- Rear half of the housing for a robot's touchscreen and emergency stop.
- Datum: centre of the rear face; y up the housing, z forward.
- Mounts on a steel plate with M5 nuts at x ±68, y 4 and -60. Cables enter within 64 x 56 mm about (-24, -30).
- A front half meets it at z 35: outline 240 x 176 mm, corner radius 18. Its four screw posts end at z 30, at x ±98, y ±72, and take 2.9 mm screws from behind.
- Stop button in the top wall at x -54: 22.3 mm hole, 29 mm collar, 27 mm nut.
- Circuit board: underside at z 11, holes 80 x 68 apart about (56, 10), for 2.9 mm screws.
- Speaker, 28 mm, on the rear wall at (-18, 56).
- 200 N pull at the button, and hard slaps on it.
- 500 a year.

The housing needs posts, a locating edge and a neat surface, so it is injection-moulded in ABS. The walls are 4 mm, because the button is struck and people pull on it. A 200 N pull, about 140 mm above the middle of the mounting screws and 54 mm to one side of it, puts some 310 N on the nearer upper screw and 230 N on the other. Its flanged head spreads that over the wall.

The button sits 19 mm from the rear face. Its 29 mm collar then fits on the top wall between the rear face and the joint. A slide in the tool forms the hole.

The four corner posts are hollow from behind, so each screw's head bears on the last 2.5 mm of its post and the posts don't become thick lumps that sink. Four shorter posts carry the board. A tongue 2 mm high round the rim locates the front half. Six 3 mm holes let the speaker out. Outer walls have 1.5 degrees of draft.

The model, in CadQuery:

```python
"""Head back."""

from math import radians, tan
import cadquery as cq

SIDES = (1, -1)
BACK = (0, 1, 0)
LEFT = (1, 0, 0)
CLEAR = {3: 3.4, 4: 4.5, 5: 5.5, 6: 6.6, 8: 9}  # clearance holes, ISO 273 medium
PILOT = 2.1


def grid(across, along, x=0, y=0):
    """The corners of a rectangle about (x, y)."""
    return [(x + i * across / 2, y + j * along / 2) for i in SIDES for j in SIDES]


PANEL_HOLE = 22.3
HEAD_W = 240
HEAD_H = 176
HEAD_R = 18
HEAD_T = 2.5
HEAD_DRAFT = 1.5
BACK_D = 35
BACK_T = 4
BACK_EDGE_R = 5
ROOT_R = 0.8
STOP_X = -54
STOP_DEPTH = 19
BEZEL_SCREWS, WELL_H, TONGUE_H, HEAD_HOLE = grid(196, 144), 30, 2, 5.8
HEAD_SCREWS, HEAD_WAY, HEAD_WAY_AT = grid(136, 64, y=-28), (64, 56, 10), (-24, -30)
SCREEN_BOARD_AT = (56, 10, 11)
SPEAKER_AT = (-18, 56)
SCREEN_BOARD_HOLES = grid(80, 68, *SCREEN_BOARD_AT[:2])
STOP_SEAT = (STOP_X, HEAD_H / 2 - (BACK_D - STOP_DEPTH) * tan(radians(HEAD_DRAFT)), STOP_DEPTH)


def level(z):
    return cq.Plane.XY((0, 0, z))


def holes(plane, points, diameter, reach=5):
    """Round holes that reach to both sides of a plane."""
    return cq.Workplane(plane).pushPoints(points).circle(diameter / 2).extrude(reach, both=True)


def slab(width, length, z0, z1, radius, at=(0, 0)):
    """A block with rounded upright corners."""
    return (
        cq.Workplane("XY", origin=(*at, z0))
        .box(width, length, z1 - z0, centered=(True, True, False))
        .edges("|Z")
        .fillet(radius)
    )


def boss(diameter, tip, root, points):
    """Moulded pins, or the holes that core pins leave: the diameter at the tip, with draft toward the root."""
    height = abs(root - tip)
    pin = cq.Solid.makeCone(
        diameter / 2,
        diameter / 2 + height * tan(radians(0.75)),
        height,
        cq.Vector(0, 0, 0),
        cq.Vector(0, 0, 1 if root > tip else -1),
    )
    return cq.Workplane(level(tip)).pushPoints(points).eachpoint(lambda loc: pin.moved(loc), True)


def seam_outline(inset):
    return HEAD_W - 2 * inset, HEAD_H - 2 * inset, HEAD_R - inset


def head_half(edge_radius, inset):
    """From the seam between the head's halves to its back."""
    width, length, radius = seam_outline(inset)
    outline = cq.Sketch().rect(width, length).vertices().fillet(radius).reset()
    return (
        cq.Workplane(cq.Plane((0, 0, BACK_D), (1, 0, 0), (0, 0, -1)))
        .placeSketch(outline)
        .extrude(BACK_D - inset, taper=HEAD_DRAFT)
        .faces("<Z")
        .edges()
        .fillet(edge_radius - inset)
    )


# the tongue that locates the bezel
tongue = slab(*seam_outline(1.4)[:2], BACK_D, BACK_D + TONGUE_H, seam_outline(1.4)[2]).cut(
    slab(*seam_outline(BACK_T)[:2], BACK_D, BACK_D + TONGUE_H, seam_outline(BACK_T)[2])
)

part = (
    head_half(BACK_EDGE_R, 0)
    .cut(head_half(BACK_EDGE_R, BACK_T))
    .union(tongue)
    .union(boss(10.6, WELL_H, 1, BEZEL_SCREWS))
    .union(boss(6, SCREEN_BOARD_AT[2], 1, SCREEN_BOARD_HOLES))
)

# The edges where bosses stand on the floor
part = (
    part.edges()
    .filter(lambda e: e.geomType() == "CIRCLE" and e.IsClosed() and abs(e.Center().z - BACK_T) < 0.01)
    .fillet(ROOT_R)
)

speaker_holes = (
    cq.Workplane("XY", origin=(*SPEAKER_AT, 0))
    .polarArray(7, 0, 360, 6)
    .circle(1.5)
    .extrude(1.5 * BACK_T, both=True)
)

part = (
    part.cut(boss(6.6, WELL_H - HEAD_T, -1, BEZEL_SCREWS))
    .cut(holes(level(WELL_H), BEZEL_SCREWS, CLEAR[3]))
    .cut(boss(PILOT, HEAD_T, SCREEN_BOARD_AT[2], SCREEN_BOARD_HOLES))
    .cut(holes(level(0), HEAD_SCREWS, HEAD_HOLE))
    .cut(slab(*HEAD_WAY[:2], -5, 5, HEAD_WAY[2], HEAD_WAY_AT))
    .cut(speaker_holes)
    .cut(holes(cq.Plane(STOP_SEAT, LEFT, BACK), [(0, 0)], PANEL_HOLE, reach=6))
)

result = part
```
